One end of a round pressure housing on our underwater vehicle faces a thruster, and the edge of the jet washes over it. Design a cover that eases the water round that end.

The datum is the centre of the housing's flat end cap, 96 mm across. There's an M4 thread there, 8 mm deep. Four M4 screw heads, 7 mm across and 4.5 mm high, sit on an 88 mm circle. A zinc anode 32 mm across is centred 23 mm to one side and stands 14 mm high with its screw. A vent plug, 16 mm across flats and 7 mm high, is 20 mm to the other side. The housing lies level, with anode and plug side by side and the screw heads at 45° to them.

Keep it under 60 mm long, since the thruster's nozzle is beyond. It works at 500 m, and the anode must stay wetted. 12 a year.

At 500 m a sealed cover would need a pressure hull's walls, so this one floods and only has to hold its shape. I print it in PA12 powder: a dome with a post inside is a single piece that way, and twelve a year justify no tool.

It is 96 mm across, flush with the housing, and 50 mm long with a 40 mm radius round the nose. The wall is 2.5 mm.

The M4 thread in the middle holds it. A 12 mm post runs down inside to the cap, between anode and vent plug. Its bore lets the screw's head sit only about 6 mm above the cap, so a short screw does and nothing stands in the jet.

The cap's screw heads reach under the rim, so four notches clear them. Those notches and four 6 mm holes in the nose let water in and most of the air out, and they keep the anode wet. The upper notches end 35 mm above the axis and the inside reaches 45.5 mm, so about 10 cm³ of air stays at the top. It lifts only 10 g, and the anode reaches no higher than 16 mm.

CAD program (CadQuery, mm):

```python
"""Logger fairing."""

import cadquery as cq

CLEAR = {3: 3.4, 4: 4.5, 5: 5.5, 6: 6.6, 8: 9, 10: 11}
LOGGER = {"d": 96, "bore": 80, "length": 118, "cap": 10, "screws": 4, "ports": range(0, 360, 72), "port_pcd": 48, "vent": (20, 0)}
FAIRING_L = 50
FAIRING_T = 2.5
FAIRING_SEAT = 5

# The edge of the bow thruster's jet passes it; it floods through its notches and its nose
radius = LOGGER["d"] / 2


def dome(inset):
    r, top, nose = radius - inset, FAIRING_L - inset, 40 - inset
    return (
        cq.Workplane("XZ")
        .lineTo(r, 0)
        .lineTo(r, top - nose)
        .tangentArcPoint((r - nose, top), relative=False)
        .lineTo(0, top)
        .close()
        .revolve(360, (0, 0), (0, 1))
    )


notches = (
    cq.Workplane("XY")
    .polarArray((LOGGER["d"] + LOGGER["bore"]) / 4, 180 / LOGGER["screws"], 360, LOGGER["screws"])
    .rect(12, 9)
    .extrude(6)
)

result = (
    dome(0)
    .cut(dome(FAIRING_T))
    .union(cq.Workplane("XY").circle(6).extrude(FAIRING_L - 1))
    .copyWorkplane(cq.Workplane("XY", origin=(0, 0, FAIRING_L)))
    .pushPoints([(0, 0)])
    .cboreHole(CLEAR[4], 9.5, FAIRING_L - FAIRING_SEAT)
    .polarArray(15, 0, 360, 4)
    .hole(6, 3 * FAIRING_T)
    .cut(notches)
)
```
